On top of a servo motor, a small box joins the power connector to leads that rise from two places. Measured from the connector's axis, phase leads come up 2.5 mm behind it, an earth screw stands 25 mm behind and brake leads rise 37.5 mm behind. The seat below is flat, from 21.5 mm ahead to 44.5 mm behind and 44 mm wide. A 3 mm sponge gasket lies on it, with 2 mm metal spacers, 5 mm across, under the four M3 screws that come down through the connector at 29.4 mm spacing. The connector has a 38 mm flange, a 28.5 mm tail, and solder cups ending 12 mm below the flange. A rubber gasket seals the flange to the box, with 0.8 mm steel stops, 6 mm across, round the screws. The box may be 30 mm high and must keep out water jets. 6,000 a year.

Die-cast A380 gives a thin, earthed shell whose only machined face is the foot. The box is 63.3 mm long and 40 mm wide, which keeps its whole rim on the gasket, and its walls are 2.5 mm. At 20.2 mm high, with the flange 0.8 mm above it on the stops, it leaves 9 mm from the solder cups to its foot and 11 mm to the seat for the leads to turn. Behind the connector the roof slopes down at about 40 degrees, as only the brake leads need room there.

Four bosses stand in line with the connector's screws and rest on the spacers. The clamp force runs through metal, and the gasket is squeezed by a third however hard the screws are turned. The screw holes are cored, 4.6 mm at the top and 3.5 mm at the foot, so draft does the work and nothing is drilled. The bosses grow out of the side walls, which feeds them in casting.

CAD program (build123d, mm):

```python
"""Power box."""

from math import copysign, cos, radians, sin, sqrt, tan
from build123d import *

STOCK = 0.6                                            # on the machined faces of the castings
BOX_FRONT, BOX_BACK, BOX_RIDGE, BOX_W, BOX_H, BOX_KNEE, BOX_R = -19.8, 43.5, 27.5, 40, 20.2, 6.7, 5
BOX_EDGE_R = 1
BOX_WALL, BOX_DRAFT, BOX_BOSS_D, BOX_HOLE_D = 2.5, 1.5, 8.2, 4.6
SHELL_HOLES = 29.4
SHELL_CUTOUT = 30


def polar(r, angle):
    return r * cos(radians(angle)), r * sin(radians(angle))


def turned(point, angle):
    (x, y), (c, s) = point, polar(1, angle)
    return x * c - y * s, x * s + y * c


def four(point):
    return [turned(point, angle) for angle in (0, 90, 180, 270)]


def lean(depth, angle):
    return depth * tan(radians(angle))


SHELL_SCREWS = four((SHELL_HOLES / 2, SHELL_HOLES / 2))


def from_rear(points, z):
    return Locations(*[Pos(x, y, z) for x, y in points])


def post(d, z0, z1, draft, tip=0.0, root=0.0):
    """A drafted boss or core pin, d across at z0 and thinner at z1, with a radius at its tip or root."""
    foot = [(d / 2 + 2 * root, z0), (d / 2, z0)] if root else [(d / 2, z0)]
    sunk = z0 - (0.5 if z1 > z0 else -0.5) * bool(root)
    with BuildPart() as pin:
        with BuildSketch(Plane.XZ) as section:
            Polygon((0, sunk), *[(foot[0][0], sunk)] * bool(root), *foot, (d / 2 - lean(abs(z1 - z0), draft), z1), (0, z1), align=None)
            for radius, corner in ((tip, (d / 2, z1)), (root, (d / 2, z0))):
                if radius:
                    fillet(section.vertices().sort_by_distance(corner)[0], radius)
        revolve(axis=Axis.Z)
    return pin.part


def box_body(wall):
    """The box from its foot up, x to the rear; with a wall, the room inside it."""
    top = BOX_H - wall
    slope = (BOX_BACK - BOX_RIDGE) / (BOX_H - BOX_KNEE)
    knee = BOX_KNEE - wall * (sqrt(1 + slope ** 2) - 1) / slope
    with BuildPart() as body:
        for z, back in ((-STOCK, BOX_BACK), (knee, BOX_BACK - lean(knee, BOX_DRAFT)), (top, BOX_BACK - slope * (top - knee))):
            inset = wall + lean(z, BOX_DRAFT)
            with BuildSketch(Plane.XY.offset(z)), Locations(((BOX_FRONT + inset + back - wall) / 2, 0)):
                RectangleRounded(back - wall - BOX_FRONT - inset, BOX_W - 2 * inset, BOX_R - wall)
        loft(ruled=True)
        fillet(body.faces().sort_by(Axis.Z)[-1].edges(), BOX_EDGE_R)
    return body.part


def box_casting():
    with BuildPart() as casting:
        add(box_body(0))
        with BuildPart(mode=Mode.SUBTRACT):
            add(box_body(BOX_WALL))
            # the screw bosses grow out of the side walls, and the front pair fills the corners
            with BuildSketch(Plane.XY.offset(BOX_H - BOX_WALL)):
                for x, y in SHELL_SCREWS:
                    forward = BOX_R * (x < 0)
                    with Locations((x - forward / 2, y + copysign(BOX_R / 2, y))):
                        RectangleRounded(BOX_BOSS_D + forward, BOX_BOSS_D + BOX_R, BOX_BOSS_D / 2 - 0.5)
            extrude(amount=BOX_WALL - BOX_H - STOCK, taper=BOX_DRAFT, mode=Mode.SUBTRACT)
        with from_rear(SHELL_SCREWS, 0):
            add(post(BOX_HOLE_D, BOX_H, -STOCK, BOX_DRAFT), mode=Mode.SUBTRACT)
        add(post(SHELL_CUTOUT, BOX_H - BOX_WALL, BOX_H, 3), mode=Mode.SUBTRACT)
    return casting.part


with BuildPart() as box:
    add(box_casting())
    split(bisect_by=Plane.XY)

result = box.part
```
